A 30 mm wide HTD 8M timing belt that runs both ways at 1.4 m/s must be kept from walking off its pulley at either side, which takes 5,000 of these a year. The pulley measures 85.2 mm over its teeth, which are 33 mm long; beside them, measured from the teeth's end, it offers a round seat 72 mm across and 2.5 mm long up to its end face. The belt's back runs about 2.2 mm above the tooth tips, the belt only brushes the part sideways, and the air is damp.

Five thousand thin rings a year suit stamping from 1.5 mm DC01, a soft steel that takes the dishing. At that thickness 1 mm of the seat's length is left, over which the pulley's rim can be staked to hold the ring.

The outside is 91 mm, so the rim stands 2.9 mm above the teeth and covers the belt's full thickness. The inner part lies flat against the ends of the teeth. From 2 mm inside the tips it leans outward by 12°, with a rounded bend, so a belt that wanders meets a slope and not a sharp edge.

The hole is 72.1 mm, 0.1 mm over the seat. It is pierced after the dishing, because forming would pull an earlier hole out of round. A phosphate coat gives some protection against rust.

The model, in build123d:

```python
"""Pulley flange."""

import math
from build123d import *

PULLEY_TEETH, BELT_PITCH, PITCH_LINE = 34, 8, 0.686
PULLEY_D = PULLEY_TEETH * BELT_PITCH / math.pi - 2 * PITCH_LINE
GUIDE_D, GUIDE_SEAT, GUIDE_PLAY, GUIDE_T, GUIDE_FLARE = 91, 72, 0.1, 1.5, 12


def flange_section(inner, outer):
    """The dished flange between two radii: z = 0 lies against the teeth."""
    knee, flare = PULLEY_D / 2 - 2, math.radians(GUIDE_FLARE)
    rise = (outer - knee) * math.tan(flare)
    with BuildSketch(Plane.XZ) as section:
        Polygon((inner, 0), (knee, 0), (outer, rise), (outer, rise + GUIDE_T / math.cos(flare)), (knee - GUIDE_T * math.tan(flare / 2), GUIDE_T), (inner, GUIDE_T), align=None)
        for z, radius in ((0, 6 + GUIDE_T), (GUIDE_T, 6)):
            fillet([v for v in section.vertices() if abs(v.X - knee) < 0.2 and abs(v.Y - z) < 0.01], radius)
    return section.sketch


with BuildPart() as flange:
    revolve(flange_section((GUIDE_SEAT + GUIDE_PLAY) / 2, GUIDE_D / 2), Axis.Z)

result = flange.part
```
